- Front and housing of a plug-in controller, pulled out by hand. Datum: middle of the front, z outward.
- Case seat: 147.6 × 52, ledges at z −3.5.
- Bay: 123.6 × 46.2 inside. Its end tabs, at z −8, have M3 threads at x ±68.5 and a 4.8 hole at (69.2, 12). It must not seat turned round.
- Captive screws: 6 mm ferrules, 7 mm heads.
- Board: 119 × 41.6, top at z −16.5; screws at (±56, ±17), (−6, 17), (7, −17).
- Back: a separate plate, 122.6 × 45.2, closes the housing at z −21.1; the board's 2.2 mm tapping screws come through it.
- Jacks 16 × 17.4, flush: (7, 11); x 28 and 44.6 at y 11 and −7.
- USB 13.8 × 6.4: (7, −9.5). Window 36 × 20.5 × 0.5: (−31, −4.3).
- Buttons Ø8.4: x −41.7, −29.2, −16.7, y 15.4. Lamp Ø3: (−7, −3). Reset switch: (−7, −17).
- Flame-retardant; 4,000 yearly.

One moulding in flame-retardant PC-ABS does the work of front plate, housing and board carrier. A 147 × 52 mm lip, 3.5 mm deep, rests on the seat's ledges. Behind it a 123 × 45.6 mm box slides into the bay with 0.3 mm of play a side.

Bosses reach 8 mm below the face, to bring the captive screws down to the tabs. A peg goes 5 mm deeper into the single hole. Turned round, it lands on the other tab and holds the controller 5 mm proud.

Six bosses hang the board at its height. The four jacks on the right stand so close that no web would remain between them, so they share one opening of 33.2 × 36 mm. A tube guides a pin to the reset switch through a 1.6 mm hole.

The face is 2 mm thick, 1.8 mm in its sunk field, and the box walls are 1.3 mm. Box and bosses have draft, and every opening is formed along the mould's axis, so no slides are needed.

The model, in CadQuery:

```python
"""Bezel."""

import cadquery as cq

WIDTH = 52
FACE = 53
NOTCH_L, NOTCH = 147, 3.5  # length and depth of the lip; its seat is 0.6 longer
DRAFT = 0.5
PCB = 1.6
BAY_TAB_Z = FACE - 8
CAPTIVE_X = 68.5
CASE_L = 123
CASE_W = 45.6
PLATE = 2
PEG_AT = (69.2, 12)
PEG_L = 5
FIELD = (128.5, 45.5)
WINDOW_AT, WINDOW, WINDOW_T = (-31, -4.3), (36, 20.5), 0.5
KEYS = [(-41.7 + 12.5 * i, 15.4) for i in range(3)]
KEY_D = 8.4
LAMP_AT, LAMP_D, RESET_AT = (-7, -3), 3, (-7, -17)
JACK_SIZE, JACK_X, JACK_Y = (16, 17.4, 16.5), (7, 28, 44.6), (11, -7)
SERIAL_AT, USB_AT = (JACK_X[0], JACK_Y[0]), (JACK_X[0], -9.5)
# the link, net and sensor jacks stand side by side in one opening
JACKS_AT = ((JACK_X[1] + JACK_X[2]) / 2, (JACK_Y[0] + JACK_Y[1]) / 2)
JACKS = (JACK_X[2] - JACK_X[1] + JACK_SIZE[0] + 0.6, JACK_Y[0] - JACK_Y[1] + JACK_SIZE[1] + 0.6)
BOARD_Z = -JACK_SIZE[2] - PCB
BOARD_HOLES = [(x, y) for x in (-56, 56) for y in (-17, 17)] + [(-6, 17), (JACK_X[0], -17)]
BACK_Z = BOARD_Z - 3
RESET_TUBE_Z = -12


def drafted(outline, start, end, angle=DRAFT):
    """A moulded prism that narrows from one height to another."""
    prism = outline.extrude(abs(end - start), taper=angle)
    if end < start:
        prism = prism.mirror("XY")
    return prism.translate((0, 0, start))


def discs(d, points):
    return cq.Workplane("XY").pushPoints(points).circle(d / 2)


def panel(length, width, r, at=(0, 0)):
    outline = cq.Sketch().rect(length, width).vertices().fillet(r)
    return cq.Workplane("XY", origin=(at[0], at[1], 0)).placeSketch(outline)


def screw_bosses(d, points, start, end):
    return drafted(discs(d + 0.4, points), start, end)


CAPTIVES = [(s * CAPTIVE_X, 0) for s in (-1, 1)]
CAPTIVE_L = FACE - BAY_TAB_Z

bezel = (
    drafted(panel(NOTCH_L, WIDTH, 0.5), -NOTCH, 0, 1)
    .faces(">Z")
    .edges("|X")
    .fillet(0.4)
    .cut(drafted(panel(NOTCH_L - 3, WIDTH - 3, 0.5), -NOTCH, -PLATE, 1))
    .union(drafted(panel(CASE_L, CASE_W, 2), -PLATE, BACK_Z))  # the case that slides in the bay
    .cut(drafted(panel(CASE_L - 2.6, CASE_W - 2.6, 1), BACK_Z, -PLATE))
)

bezel = (
    bezel.union(screw_bosses(4.6, BOARD_HOLES, -PLATE, BOARD_Z + PCB))
    .cut(drafted(discs(1.8, BOARD_HOLES), BOARD_Z + PCB, -PLATE))
    .union(screw_bosses(8.6, CAPTIVES, -PLATE, -CAPTIVE_L))
    .pushPoints(CAPTIVES)
    .cboreHole(5.92, 7.2, 0.8)
    .union(screw_bosses(3.6, [PEG_AT], -PLATE, -CAPTIVE_L - PEG_L))
    .cut(drafted(discs(1.6, [PEG_AT]), -CAPTIVE_L - PEG_L, -PLATE))
    # a tube leads the pin to the reset switch
    .union(screw_bosses(4, [RESET_AT], -PLATE, RESET_TUBE_Z))
    .cut(drafted(discs(1.8, [RESET_AT]), RESET_TUBE_Z, -PLATE))
)

# sunk field
bezel = bezel.cut(panel(*FIELD, 1).extrude(-0.2))

# seats of the window and round the USB socket
bezel = (
    bezel.cut(panel(WINDOW[0] + 0.4, WINDOW[1] + 0.4, 1, WINDOW_AT).extrude(-0.2 - WINDOW_T))
    .pushPoints([(JACK_X[0], JACK_Y[1])])
    .rect(JACK_SIZE[0] + 0.4, JACK_SIZE[1] + 1.2)
    .cutBlind(-0.2 - WINDOW_T)
)

bezel = (
    bezel.cut(panel(WINDOW[0] - 4, WINDOW[1] - 4, 1, WINDOW_AT).extrude(-PLATE))
    .pushPoints([SERIAL_AT])
    .rect(JACK_SIZE[0] + 0.4, JACK_SIZE[1] + 0.4)
    .cutBlind(-PLATE)
    .pushPoints([JACKS_AT])
    .rect(*JACKS)
    .cutBlind(-PLATE)
    .pushPoints([USB_AT])
    .rect(14.2, 6.8)
    .cutBlind(-PLATE)
    .pushPoints(KEYS)
    .circle(KEY_D / 2 + 0.4)
    .cutBlind(-PLATE)
    .pushPoints([LAMP_AT])
    .circle(LAMP_D / 2 - 0.04)
    .cutBlind(-PLATE)
    .pushPoints([RESET_AT])
    .circle(0.8)
    .cutBlind(-PLATE)
)

result = bezel
```
